I need the fixed outer column of a wheeled arm-exercise machine. Heights are from its foot, which stands on a steel plate inside a steel hub of 45.4 mm bore, 62 mm tall. At 415 mm it carries the flange of a plastic guide bush, whose 40.7 mm body reaches 19 mm down inside. A collar of 45.3 mm bore slips over the top 17 mm. A 40.5 mm ring slides up and down inside, on an inner tube.

A steel key, 8 wide and 4 thick, must be held against the bore from 48 to 372 mm. The ring pushes it sideways with 3.0 kN (55 N m), at worst between 358 and 368 mm. Bending reaches 60 N m. It gets knocked about indoors and wiped with disinfectant. 500 a year.

The neighbours leave room for a tube of 45 mm outside and 41 mm bore, so the wall is 2 mm. Bending is no trouble: 60,000/2,780 = 22 MPa. What matters is the bore, because the ring has only 0.5 mm of play in it and the bush 0.3. I take cold-drawn tube, which holds its bore to 0.1 mm and has no seam bead for the ring to catch on. S235 welds readily to the hub and the key.

The tube is sawn to 415 mm. The key can't be welded from inside, so five 6 mm holes in one line, 70 mm apart, let it be plug welded from outside and ground flush. The top hole is at 360 mm, right where the ring bears at full height. That one plug could take the whole push: 3,000 N over 28 mm² is 107 MPa in shear. Powder coat goes on after welding, with the bore plugged and the top 17 mm masked. The key has only 0.2 mm of play in the ring's 8.2 mm slot, which 0.1 mm of powder on each flank would fill, and the collar has only 0.3 mm on the tube. The steel left bare is then wiped with a thin film of grease, or disinfectant that creeps in under the collar would rust it.

CAD program (build123d, mm):

```python
"""Column, standing on z = 0. The heights named below, such as COLUMN_TOP, are from the floor, 84 mm under its foot."""

from typing import NamedTuple
from build123d import *

NX = (-1, 0, 0)
PITCH = {2: 0.4, 3: 0.5, 4: 0.7, 5: 0.8, 6: 1, 8: 1.25, 10: 1.5, 12: 1.5}  # metric coarse, but M12 is a fine thread


class Bore(NamedTuple):
    kind: str  # drill, flat (flat-bottomed), ream or tap
    d: float
    at: tuple
    way: tuple
    depth: float
    through: bool = False
    sink: float = 0  # diameter of a countersink


def bores(kind, d, places, way, depth, through=False, sink=0):
    return [Bore(kind, d, tuple(at), tuple(way), depth, through, sink) for at in places]


def pilot_depth(bore):
    """A blind thread has two pitches of drilled hole under it."""
    return bore.depth + (2 * PITCH[bore.d] if bore.kind == "tap" and not bore.through else 0)


def drill(*groups):
    """Cuts holes in the part that is being built."""
    for bore in (b for group in groups for b in group):
        mouth = Plane(bore.at, z_dir=bore.way)
        cutters = [Solid.make_cylinder(bore.d / 2, bore.depth + 1, mouth.offset(-1))]
        if pilot_depth(bore) > bore.depth:
            cutters.append(Solid.make_cylinder(round(bore.d - PITCH[bore.d] + 1e-6, 1) / 2, pilot_depth(bore), mouth))
        if bore.sink:
            cutters.append(Solid.make_cone(bore.sink / 2, bore.d / 2, (bore.sink - bore.d) / 2, mouth))
        for cutter in cutters:
            add(cutter, mode=Mode.SUBTRACT)


COLUMN_D, COLUMN_WALL, COLUMN_FOOT = 45, 2, 84  # cold-drawn tube, EN 10305-2: its bore holds 0.1 and has no seam bead
COLUMN_TOP = 499  # inside the collar
BUFFER = (10, 30, 50)
RAISE = 180
SWIVEL_LIFT = 24
GUIDE_Z = 480
POST_BOTTOM = GUIDE_Z - RAISE - SWIVEL_LIFT
FEATHER_Z = COLUMN_FOOT + BUFFER[2] - 2
FEATHER_L = POST_BOTTOM + RAISE - FEATHER_Z
PLUG_WELDS = bores("drill", 6, [(COLUMN_D / 2, 0, FEATHER_Z - COLUMN_FOOT + FEATHER_L - down) for down in range(12, FEATHER_L, 70)], NX, COLUMN_WALL + 0.5, True)  # welded full and ground flush

with BuildPart() as column:
    with BuildSketch():
        Circle(COLUMN_D / 2)
        Circle(COLUMN_D / 2 - COLUMN_WALL, mode=Mode.SUBTRACT)
    extrude(amount=COLUMN_TOP - COLUMN_FOOT)
    drill(PLUG_WELDS)

result = column.part
```
